Oil from a hydraulic cylinder on a robot arm has to reach three 1-litre gas accumulators, a pressure gauge, a filling valve and a safety valve. This part links them and carries them. It is welded round a tube 76 mm in outside diameter, which has two opposite 8 mm oil holes. Behind it the bare tube continues; in front a rubber boot up to 114 mm wide begins 2 mm away. The accumulators are 132 mm across, about 200 mm long, weigh 5.2 kg each and screw in by M18 × 1.5 with a 14 mm thread; they must lie along the tube. The three fittings have M14 × 1.5 threads 12 mm long. Each bottle and fitting seals by a captive ring under its shoulder, which is 30 mm across on the bottles and at most 22 mm on the fittings. Pressure can reach 400 bar and cycles with the arm, which also shakes the part. The firm builds 1,000 arms a year with one each.

One block with drilled passages does without pipes, which shaking would loosen. I flame-cut it from 50 mm S355 plate, which can be welded to the tube, then bore, drill, spot-face and tap it.

The outline is a ring of 54 mm radius with a 46 mm wide arm to each side. From each arm's end a 12.5 mm gallery runs in to one oil hole; gauge and filling valve close the ends. The accumulator ports go 26 mm deep and so meet the galleries at mid-thickness.

The bottles' size places the ports. Two bottles lie back along the tube, at 112 and 114 mm from its axis, where 38 + 66 = 104 mm is needed. The third points forward past the boot, which needs 57 + 66 = 123 mm, so it stands at 140 mm. The safety valve fits at 80 mm on the front.

Beside an M18 port 14 mm of wall remains: 40 × 18 / (2 × 14) = 26 MPa at 400 bar. The ring round the tube bears more, since oil also fills the 0.1 mm gap between tube and bore. Its wall is 54 − 38.1 = 15.9 mm: 40 × 76.2 / (2 × 15.9) = 96 MPa on average, and 119 MPa at the bore by Lamé's formula. S355 of this thickness yields at 335 MPa.

The welds at both ends of the bore keep the oil in that gap. Behind, a 6 mm fillet has room. In front it would stand 4 mm into the boot, which begins 2 mm away, and a plain lead-in of 0.8 mm would hold too little weld. So the bore's mouth has a chamfer of 6 mm at 45°, filled by the weld and ground flush. Both welds draw the tube in, so I ask the cylinder's designer to finish its bore after welding.

The three accumulator ports and the safety valve's port are cut into the plate's rolled skin, on which their rings would not seal. So each has a spot face 0.5 mm deep, 32 mm across for the bottles and 24 mm for the valve.

The model, in build123d:

```python
"""Manifold. The tube's axis is Z and the arms lie along X; the rear face is z = 0, the front one, toward the boot, z = 50."""

import math
from dataclasses import dataclass
from build123d import *

STOCK = 3       # on the machined faces of castings
LEAD = 0.8      # chamfer at the mouth of a seat
PITCH = {3: 0.5, 4: 0.7, 5: 0.8, 6: 1, 8: 1.25, 10: 1.5, 12: 1.75, 16: 2, 24: 3}


def on_x(x, y=0, z=0, way=1):
    return Plane((x, y, z), x_dir=(0, 1, 0), z_dir=(way, 0, 0))


def on_z(z, x=0, y=0, way=1):
    return Plane((x, y, z), x_dir=(1, 0, 0), z_dir=(0, 0, way))


def corners(u, v):
    return [(u, v), (-u, v), (-u, -v), (u, -v)]


def turned(profile, plane=Plane.XY, mode=Mode.ADD, blend=0):
    """Revolves a half section of (radius, height) points about the plane's normal; a third number rounds that corner."""
    with BuildSketch(Plane(plane.origin, plane.x_dir, -plane.y_dir)) as half:
        outline(profile, blend)
    return revolve(half.sketch, Axis(plane.origin, plane.z_dir), mode=mode)


def outline(points, blend=0):
    """A polygon in the open sketch; a third number, or blend, rounds a corner."""
    flat = [p[:2] for p in points]
    turning = sum(a[0] * b[1] - b[0] * a[1] for a, b in zip(flat, flat[1:] + flat[:1]))
    Polygon(*(flat if turning > 0 else flat[::-1]), align=None)
    for p in points:
        if radius := (p[2] if len(p) > 2 else blend):
            fillet(vertices().sort_by_distance((*p[:2], 0))[0], radius)


def prism(points, plane, height, blend=0, taper=0, mode=Mode.ADD):
    with BuildSketch(plane) as plan:
        outline(points, blend)
    return extrude(plan.sketch, height, dir=plane.z_dir, taper=taper, mode=mode)


@dataclass
class Holes:
    """A pattern drilled into face, whose normal points out of the metal. Tapped: d and depth are the thread's."""
    face: Plane
    at: list
    d: float
    depth: float
    tapped: bool = False
    through: bool = False
    pitch: float = 0
    spot: float = 0     # a flat-bottomed counterbore of this diameter ends on the face
    above: float = 0    # and begins this far above it
    reamed: bool = False
    deep: float = 0     # the core hole runs on to this depth
    far: bool = False   # drilled from the other side
    point: float = 140  # angle of the drill's point

    @property
    def lead(self):
        return self.pitch or PITCH[self.d]

    @property
    def drill(self):
        return round(self.d - self.lead, 2) if self.tapped else self.d

    @property
    def drilled(self):
        return self.deep or self.depth + (3 * self.lead if self.tapped and not self.through else 0)

    def places(self):
        return [self.face.location * Pos(*p) for p in self.at]

    def cutters(self):
        r, core = self.d / 2, self.drill / 2
        side = [(self.spot / 2, self.above), (self.spot / 2, 0), (r, 0)] if self.spot else [(r, self.above)]
        side += [(r, -self.depth)]
        if self.drilled > self.depth:
            side += [(core, -self.depth), (core, -self.drilled)]
        tip = 0 if self.through else core / math.tan(math.radians(self.point / 2))
        return [(0, self.above), *side, (0, -self.drilled - tip)], self.places()

    def threads(self):
        return [{"male": False, "d": self.d, "pitch": self.lead, "from": list(p.position), "to": list((p * Pos(0, 0, -self.depth)).position)} for p in self.places()]


@dataclass
class Seat:
    """A round face or bore, cut from height down to floor; core is the diameter that is open already."""
    floor: Plane
    d: float
    height: float = STOCK + 1
    core: float = 0
    fit: bool = False  # a close bore, with a lead-in at its mouth
    lead: float = LEAD  # size of that lead-in

    def cutters(self):
        r, h = self.d / 2, self.height
        mouth = [(r, h - self.lead), (r + self.lead, h)] if self.fit else [(r, h)]
        return [(0, 0), (r, 0), *mouth, (0, h)], [self.floor.location]


@dataclass
class Flat:
    """A rectangle about the origin of floor that is faced off."""
    floor: Plane
    width: float
    length: float
    height: float = STOCK + 1
    corner: float = 11


def machine(features):
    """Cuts a list of faces, seats and holes from the open part."""
    tools = []
    for feature in features.values():
        with BuildPart(mode=Mode.PRIVATE) as cutter:
            if isinstance(feature, Flat):
                prism(corners(feature.width / 2, feature.length / 2), Plane.XY, feature.height, feature.corner)
                places = [feature.floor.location]
            else:
                profile, places = feature.cutters()
                turned(profile)
        tools += [cutter.part.solid().moved(place) for place in places]
    add(tools, mode=Mode.SUBTRACT)


BARREL_D = 76
MANIFOLD_THICK = 50
MANIFOLD_R = 54
WELD = 6         # chamfer at the bore's front mouth, which the weld fills
SPOT_DEEP = 0.5  # the spot faces go this far below the plate's rolled skin
POST = (-170, 138, 46)
ACCUMULATORS = [(112, -1), (-114, -1), (-140, 1)]  # X from the tube's axis, and the way it points along Z
MANIFOLD_CUTS = {
    "bore": Seat(on_z(-1), BARREL_D + 0.2, MANIFOLD_THICK + 1, fit=True, lead=WELD),
    **{f"gallery {k + 1}": Holes(on_x(end - math.copysign(2, end), 0, MANIFOLD_THICK / 2, math.copysign(1, end)), [(0, 0)], 14, 15, tapped=True, through=True, pitch=1.5, spot=24, above=4, deep=abs(end) - 34)
       for k, end in enumerate(POST[:2])},
    **{f"accumulator port {k + 1}": Holes(on_z(MANIFOLD_THICK * (way > 0) - way * SPOT_DEEP, z, 0, way), [(0, 0)], 18, 16, tapped=True, pitch=1.5, spot=32, above=3, deep=26) for k, (z, way) in enumerate(ACCUMULATORS)},
    "port of the safety valve": Holes(on_z(MANIFOLD_THICK - SPOT_DEEP, 80), [(0, 0)], 14, 15, tapped=True, pitch=1.5, spot=24, above=3, deep=26),
}


def manifold_outline():
    with BuildSketch(mode=Mode.PRIVATE) as plan:
        Circle(MANIFOLD_R)
        with Locations(((POST[0] + POST[1]) / 2, 0)):
            Rectangle(POST[1] - POST[0], POST[2])
        fillet(vertices(), 8)
    return plan.sketch


with BuildPart() as manifold:
    extrude(manifold_outline(), MANIFOLD_THICK)
    machine(MANIFOLD_CUTS)

result = manifold.part
```
